The right flank of a floor-sweeping robot needs a cover. From centre, rear end and floor (x, y, z in mm), it spans the seams at y 112 and 695, and its outer face is nominally at x 300. The lid's edge above falls from z 370 to 298; the lower edge is at z 70, and ahead of y 568 at 131, over a side brush. A 152 mm wheel turns at y 446, z 76. The frame's plate at x 262 takes screws into the cover at (y, z) 160/170, 218/140, 405/318 and 500/288; visible M4 screws enter at 122/344, 675/287 and 675/147, the front two over a 3 mm strip. A lamp's bar runs from 428/310, radius 6, to 648/290, radius 5, with a belly round 600/277, radius 14, and 535/300, radius 5. Warm air from inside must leave near 190/293. People lean on it with 30 N. We make 300 a year.

A large shallow cover at 300 a year is a job for vacuum forming: ABS, 3 mm, then routed, drilled and painted. An injection mould this size would cost far more than the tool.

A flat sheet would drum and bend under a hand, so the form stiffens it: a waist up to 4 mm deep, a rib 3 mm proud near the rear, a flare round the wheel and a scoop about 11 mm deep. All have sloping flanks, so the sheet leaves the tool. The wheel arch has a radius of 88 mm, 12 more than the tyre. The corner over the brush is rounded by 52 mm.

A 12 mm slot, 90 mm long, lets the air out at the deep end of the scoop. The lamp's opening is routed to its outline. Where the two upper bosses are bonded, the inside has spot faces 16 mm across and 0.5 deep, which give a true seat as long as the sheet there is still at least 2.5 mm thick. Where it is thinner, the cutter misses it, and the boss bonded there ends short of the frame's plate, so that its screw pulls the cover in. The thickness at both spots is therefore measured on the first formed covers; if it is under 2.5 mm, the seats are cut deeper and the bosses made longer by as much.

The part in build123d (millimetres):

```python
"""Right panel."""

from functools import cache
from math import radians, tan
from build123d import *

WIDTH = 600
HALF = WIDTH / 2
WALL = 3  # formed covers
GAP = 1  # seams between covers
SKIRT_Z, SPLIT_Z, NOSE_Z = 70, 282, 131  # lower edge, seam over the bin cover, lower edge of the nose
REAR_SEAM, FRONT_SEAM = 112, 695
BELT_Z, BELT_FALL = 370, 7  # the belt line at the rear seam, and its fall toward the nose
WAIST = [(SPLIT_Z, 0), (252, 3), (215, 4), (130, 4), (84, 0.5), (SKIRT_Z, 3)]  # height, inset of the lower body
WAIST_IN = max(inset for _, inset in WAIST)


def belt_z(y):
    return BELT_Z - (y - REAR_SEAM) * tan(radians(BELT_FALL))


AXLE_Y, WHEEL_D = 446, 152
AXLE_Z = WHEEL_D / 2
ARCH_R, FLARE_R, FLARE_OUT = 88, 124, 3
BRUSH_NOTCH = (568, 52)  # where the lower edge turns up, and its radius
SCOOP = [(385, 331), (178, 350), (143, 238), (385, 208)]  # y, z: it starts flush in front
SCOOP_DEEP = 11
RIB = [(154, 361), (195, 357), (155, 230), (114, 245)]
RIB_HIGH = FLARE_OUT
EXHAUST = ((202, 330), (178, 256), 12)  # slot in the deep end of the scoop: ends, width
LIGHT = [(428, 310, 6), (648, 290, 5), (600, 277, 14)]  # y, z, radius: tail, tip and belly of the flank light
LIGHT_NECK = (535, 300)
PANEL_SCREWS = [(122, 344), (675, 287), (675, 147)]
FLANK_BOSSES = [(405, 318), (500, 288)]
CLEAR = {3: 3.4, 4: 4.5, 5: 5.5, 6: 6.6, 8: 9, 10: 11}  # clearance holes; a hole of the thread's own size is tapped
BOSS_SEAT_D, BOSS_SEAT = 16, 0.5  # spot faces for the flank bosses, as the panel's flat thins in forming
UP = (Align.CENTER, Align.CENTER, Align.MIN)


def across(x):
    """Sketch plane square to x: (y, z)."""
    return Plane.YZ.offset(x)


def facing(y):
    """Sketch plane square to y: (x, z), normal to the rear."""
    return Plane.XZ.offset(-y)


@cache
def flank_body(wall=0):
    """The right flank's outside, with waist, scoop, rib and wheel flare; it runs on past the panel's edges."""
    face, back, y0, y1, z0, z1 = HALF - wall, HALF - 40, REAR_SEAM - 30, FRONT_SEAM + 30, SKIRT_Z - 30, BELT_Z + 30
    with BuildPart() as waist:
        with BuildSketch(facing(y0)):
            Polygon(*[(face - inset, z) for z, inset in WAIST], (face - WAIST[-1][1], z0), (face + 9, z0), (face + 9, SPLIT_Z), align=None)
        extrude(amount=y0 - y1)
        split(bisect_by=Plane((face, AXLE_Y + 30, 0), z_dir=(1, -WAIST_IN / 250, 0)), keep=Keep.TOP)
    with BuildPart() as scoop:
        with BuildSketch(across(face + 2)):
            Polygon(*SCOOP, align=None)
            offset(amount=2.8 + 0.3 * wall, kind=Kind.INTERSECTION)
        extrude(amount=SCOOP_DEEP + 3, dir=(-1, 0, 0), taper=55)
        split(bisect_by=Plane((face, SCOOP[0][0] - 8, 0), z_dir=(1, -SCOOP_DEEP / (SCOOP[0][0] - SCOOP[1][0]), 0)), keep=Keep.TOP)
    with BuildPart() as body:
        with BuildSketch(across(back)):
            with Locations((y0, z0)):
                Rectangle(y1 - y0, z1 - z0, align=Align.MIN)
        extrude(amount=face - back)
        add([waist.part, scoop.part], mode=Mode.SUBTRACT)
        with BuildSketch(across(face - 14)):
            Polygon(*RIB, align=None)
            offset(amount=11 - 0.35 * wall, kind=Kind.INTERSECTION)
        extrude(amount=14 + RIB_HIGH, dir=(1, 0, 0), taper=45)
        with Locations(across(face - 7) * Pos(AXLE_Y, AXLE_Z)):
            Cone(FLARE_R + 12, ARCH_R + 8, 7 + FLARE_OUT, align=UP)
        with BuildSketch(across(back)):
            with Locations((y0, z0)):
                Rectangle(y1 - y0, z1 - z0, align=Align.MIN)
        extrude(amount=60, mode=Mode.INTERSECT)
    return body.part


def on_holes(plane, spots, d, deep=4 * WALL):
    """Drills through a wall at spots of a plane."""
    with Locations(*[plane * Pos(*spot) for spot in spots]):
        Cylinder(d / 2, deep, mode=Mode.SUBTRACT)


def light_outline(grow=0):
    """The flank light: a thin bar that swells to a belly behind its tip."""
    tail, tip, belly = LIGHT
    with BuildSketch() as outline:
        for lobes in ((tail, tip), (tip, belly, (*LIGHT_NECK, 5))):
            with BuildSketch():
                for y, z, r in lobes:
                    with Locations((y, z)):
                        Circle(r + grow)
                make_hull()
    return outline.sketch


def panel_outline():
    notch, r = BRUSH_NOTCH
    y0, y1 = REAR_SEAM + GAP / 2, FRONT_SEAM - GAP / 2
    with BuildSketch() as outline:
        Polygon((y0, SKIRT_Z), (notch, SKIRT_Z), (notch + 4, NOSE_Z), (y1, NOSE_Z), (y1, belt_z(y1)), (y0, belt_z(y0)), align=None)
        fillet(outline.vertices().sort_by_distance((notch, NOSE_Z, 0))[0], r)
        with Locations((AXLE_Y, AXLE_Z)):
            Circle(ARCH_R, mode=Mode.SUBTRACT)
        add(light_outline(), mode=Mode.SUBTRACT)
        (ya, za), (yb, zb), w = EXHAUST
        SlotCenterPoint(((ya + yb) / 2, (za + zb) / 2), (ya, za), w, mode=Mode.SUBTRACT)
    return outline.sketch


@cache
def make_right_panel():
    with BuildPart() as panel:
        add(flank_body())
        add(flank_body(WALL), mode=Mode.SUBTRACT)
        with BuildSketch(across(HALF)):
            add(panel_outline())
        extrude(amount=30, both=True, mode=Mode.INTERSECT)
        on_holes(across(HALF), PANEL_SCREWS, CLEAR[4], 30)
        on_holes(across(HALF - WALL), FLANK_BOSSES, BOSS_SEAT_D, 2 * BOSS_SEAT)
    return panel.part


result = make_right_panel()
```
